The tyre of a robotic mower's drive wheel has to grip wet grass on a 30% slope, where each wheel pushes with about 21 N. It also crosses paving, and shouldn't shake the machine there.

It is fixed for good on a polypropylene rim 30 mm wide. The rim's radius is 106.5 mm in the middle and 106.2 mm at the edges, with a ridge 1.5 mm high and 2 to 3 mm wide round the middle. The axle must stand 121 mm above firm ground. A wheel may carry 108 N for a moment. Sun, mud and hosing; 60,000 a year.

TPE moulded straight over the rim fuses to polypropylene, so there's no glue and no separate tyre to slip. The rim's ridge locks it sideways as well.

The band reaches 112 mm radius, 5.5 mm over the rim. Cleats stand 9 mm above it and bite into turf. They taper from about 11 mm at the root to 4.4 mm at the tip, which stiffens them against the push and sheds mud.

There are two rows of 12, staggered by half a pitch, so a cleat meets the ground every 15°. On paving the axle then rises and falls by about 0.8 mm; with the rows in line it would be 3.6 mm. Both rows start at the middle, where the mould's halves part, and narrow toward the edges by 0.6 mm a side, about 2.5°, so that the halves draw off them along the axle.

The part in build123d (millimetres):

```python
"""Tread."""

import math
from functools import cache
from build123d import *

WHEEL_R = 121
TYRE_R = 112
RIM_R = 106.5
WHEEL_W = 30
CLEATS = 12


def rounded(corners, grow=0):
    """The outline through corners (x, y, radius), anticlockwise, grown all round."""
    points, edges, ends = [Vector(c[0], c[1]) for c in corners], [], []
    for k, corner in enumerate(corners):
        a, b = (points[k] - points[k - 1]).normalized(), (points[(k + 1) % len(points)] - points[k]).normalized()
        turn = math.atan2(a.cross(b).Z, a.dot(b))
        out = (Vector(a.Y, -a.X) + Vector(b.Y, -b.X)).normalized()
        tip = points[k] + out * (grow / math.cos(turn / 2))
        r = max(corner[2] + math.copysign(1, turn) * grow, 0.3) if corner[2:] else 0
        leg = r * abs(math.tan(turn / 2))
        ends.append((tip - a * leg, tip - out * math.copysign(r / math.cos(turn / 2) - r, turn), tip + b * leg, r))
    for (a, middle, b, r), following in zip(ends, ends[1:] + ends[:1]):
        edges += [Edge.make_three_point_arc(a, middle, b)] if r else []
        edges.append(Edge.make_line(b, following[0]))
    return Face(Wire(edges))


def section(*points):
    """Half a section (radius, z), to revolve about z."""
    return Plane.XZ * rounded(points)


@cache
def make_tread():
    """Moulded over the wheel's rim, with two staggered rows of cleats."""
    w, r = WHEEL_W, RIM_R
    seat = [(r - 0.3, w), (r, w / 2 + 1.5), (r + 1.5, w / 2 + 1), (r + 1.5, w / 2 - 1), (r, w / 2 - 1.5), (r - 0.3, 0)]
    face = lambda z, less: Wire.make_polygon([(TYRE_R - 2, -7 + less, z), (TYRE_R + 2, -4 + less, z), (WHEEL_R - less, -2.2 + less, z), (WHEEL_R - less, 2.2 - less, z), (TYRE_R + 2, 4 - less, z), (TYRE_R - 2, 7 - less, z)])
    with BuildPart() as tread:
        revolve(section(*seat, (TYRE_R - 3, 0), (TYRE_R - 0.9, 1.4), (TYRE_R, w / 2), (TYRE_R - 0.9, w - 1.4), (TYRE_R - 3, w)), Axis.Z)
        for end, turn in ((w - 1.5, 0), (1.5, -180 / CLEATS)):
            cleat = Solid.make_loft([face(w / 2, 0), face(end, 0.6)], ruled=True)
            add([Rot(0, 0, turn - 15 + 360 * k / CLEATS) * cleat for k in range(CLEATS)])
    return tread.part


result = make_tread()
```
